A drone's stabilised camera, 40 g with its motors, hangs from a plate that floats on four rubber balls. Design the plate. Datum: centre of the plate's underside, z up, y aft, in mm.

- Rubber balls: grooves 6.4 diameter and 1.3 high, at x ±12.5, y ±12, z 0 to 1.3.
- Deck below: top at z -7, with a 25 round window on the centre.
- Yaw motor: 15 diameter, hangs from its top face at z -7.8. Two M1.6 screws at y ±3.7, and a 4 hole for cables.
- The turning bracket has a lug behind the motor: 2 wide, 8 to 14 from the axis, top at z -10.3. It must be stopped 25° to each side. Motor torque is 5.5 N mm at most.
- Control board above: 32 x 30, underside z 5.3, two 1.7 screws at x ±13.
- Canopy: two screw posts, 4 diameter, at x ±17.3, y -18.7, from z -4.3 up past the plate.

One per drone, 30,000 a year.

The motor's face lies 7.8 mm below the plate, so the plate needs a well. In moulded ABS the well, board seats and yaw stops all come in one piece from a two-part tool.

The flat is 34.4 x 33.4 mm and 1.3 thick, to fit the balls' grooves. The well is 16 mm across at its foot with a 1.2 mm floor that the motor's screws clamp.

Two small posts run down the well's side to z -12.3, so they overlap the lug by 2 mm. They start 7.8 mm from the axis, just clear of the motor. At full torque the lug presses with 5.5 / 8.9 = 0.6 N. Their outer corners lie within 10.5 mm of the centre, leaving about 2 mm to the deck's window for the mount to sway. The flat's front corners have less: 1.5 mm to the canopy's screw posts.

Above, two screw bosses and three plain posts carry the board at z 5.3. The roots are rounded.

The model, in FreeCAD:

```python
"""Damper plate. Rides on the four dampers; the yaw motor hangs under its well, and the two yaw stops beside the motor."""

import math
import FreeCAD as App
import Part
from FreeCAD import Vector

WALL = 1.3  # the plate's flat, and the deck
THIN = 1.2  # the well's wall and floor
RIB = 1.0
DRAFT = math.tan(math.radians(1))
FINE_DRAFT = math.tan(math.radians(0.6))  # bosses, ribs, bores
COVE, ROOT_COVE = 0.6, 0.3  # inside corners between walls, and at the roots of ribs and bosses
LEAD_IN = 0.3
SMALL_SCREW = dict(boss=3.7, pilot=1.35, hole=2.0, head=3.6)
DECK = 46  # underside of the deck; this and the levels below are heights in the whole drone, where the plate's underside is at MOUNT_Z
DECK_TOP = DECK + WALL
TILT_Z = 21.5
GIMBAL_MOTOR = dict(d=15, h=6.5, flange=11, bore=4, screws=3.7)  # two M1.6 on each face
REACH = 18.5
YAW_Z = TILT_Z + REACH
YAW_RANGE, YAW_LUG, YAW_STOP = 25, (2, 8, 4), (1.6, 2.2, 7.8, 2)  # the lug's width, inner radius and height; a stop's width, length, inner radius and overlap
DAMPER_AT = (12.5, 12)
DAMPER_H = 7
DAMPER_NECK = 6.4
DAMPER_HEAD = 8.2
MOUNT_Z = DECK_TOP + DAMPER_H
GIMBAL_BOARD_Z = 59.6
GIMBAL_BOARD_SCREW = 13
GIMBAL_POSTS = [(0, 12.5), (5, -12.5), (-5, -12.5)]


def pair(x, y):
    return [(x, y), (-x, y)]


def corners(x, y, centre=0):
    return pair(x, centre - y) + pair(x, centre + y)


def oblong(width, length, x, y, z):
    points = [Vector(x + i * width / 2, y + j * length / 2, z) for i, j in ((1, -1), (1, 1), (-1, 1), (-1, -1))]
    return Part.makePolygon(points + points[:1])


def slab(width, length, radius, height):
    block = Part.makeBox(width, length, height, Vector(-width / 2, -length / 2, 0))
    return block.makeFillet(radius, [e for e in block.Edges if e.BoundBox.ZLength > height / 2])


def rib(width, length, x, y, tip, root):
    """A rib or slot that has this outline at its tip and widens toward its root."""
    wider = 2 * abs(root - tip) * FINE_DRAFT
    return Part.makeLoft([oblong(width, length, x, y, tip), oblong(width + wider, length + wider, x, y, root)], True, True)


def posts(spots, d, tip, root, draft=FINE_DRAFT):
    """Round bosses, or cored holes, that are d across at the tip and widen toward the root."""
    height = abs(root - tip)
    radii = (d / 2, d / 2 + height * draft)[:: 1 if root > tip else -1]
    return [Part.makeCone(radii[0], radii[1], height, Vector(x, y, min(tip, root))) for x, y in spots]


def holes(spots, d, start, end):
    return [Part.makeCylinder(d / 2, end - start, Vector(x, y, start)) for x, y in spots]


def pilots(spots, screw, mouth, depth):
    """Cored holes in which a screw forms its thread, with a lead-in chamfer at their mouth."""
    radius = (screw["pilot"] + 0.05) / 2
    floor = radius - depth * FINE_DRAFT
    pins = []
    for x, y in spots:
        pins.append(Part.makeCone(floor, radius, depth - LEAD_IN, Vector(x, y, mouth - depth)))
        pins.append(Part.makeCone(radius, radius + LEAD_IN, LEAD_IN, Vector(x, y, mouth - LEAD_IN)))
    return pins


def rings(shape, centres):
    """The round edges about these centres."""
    return [
        e for e in shape.Edges
        if isinstance(e.Curve, Part.Circle) and any(e.Curve.Center.distanceToPoint(c) < 0.01 for c in centres)
    ]


well, margin = YAW_Z + GIMBAL_MOTOR["h"] - MOUNT_Z, DAMPER_HEAD / 2 + 0.6
board = GIMBAL_BOARD_Z - MOUNT_Z
board_screws = pair(GIMBAL_BOARD_SCREW, 0)

# plate and motor well
plate = slab(2 * (DAMPER_AT[0] + margin), 2 * (DAMPER_AT[1] + margin), margin, WALL)
plate = plate.fuse(posts([(0, 0)], GIMBAL_MOTOR["d"] + 1, well, 0, DRAFT)).removeSplitter()
plate = plate.cut(posts([(0, 0)], GIMBAL_MOTOR["d"] + 1 - 2 * THIN, well + THIN, WALL, DRAFT))
plate = plate.makeFillet(COVE, rings(plate, [Vector(0, 0, 0), Vector(0, 0, well + THIN)]))

# yaw stops
width, length, radius, overlap = YAW_STOP
stops = []
for side in (-1, 1):
    stop = rib(
        width, length, side * ((YAW_LUG[0] + width) / 2 + 0.03), radius + length / 2,
        YAW_Z + YAW_LUG[2] - overlap - MOUNT_Z, 0.2,
    )
    stops.append(stop.rotated(Vector(0, 0, 0), Vector(0, 0, 1), -side * YAW_RANGE))
plate = plate.fuse(stops)

# motor screws and bore, damper necks
plate = plate.cut(
    holes([(0, side * GIMBAL_MOTOR["screws"]) for side in (1, -1)], 1.8, well, well + THIN)
    + holes([(0, 0)], GIMBAL_MOTOR["bore"], well, well + THIN)
    + holes(corners(*DAMPER_AT), DAMPER_NECK, 0, WALL)
)

# gimbal board's screw bosses and posts
plate = plate.fuse(posts(board_screws, SMALL_SCREW["boss"], board, RIB) + posts(GIMBAL_POSTS, 2.2, board, RIB))
plate = plate.cut(pilots(board_screws, SMALL_SCREW, board, 4.4))
plate = plate.makeFillet(ROOT_COVE, rings(plate, [Vector(x, y, WALL) for x, y in board_screws + GIMBAL_POSTS]))

result = plate
Part.show(result)
```
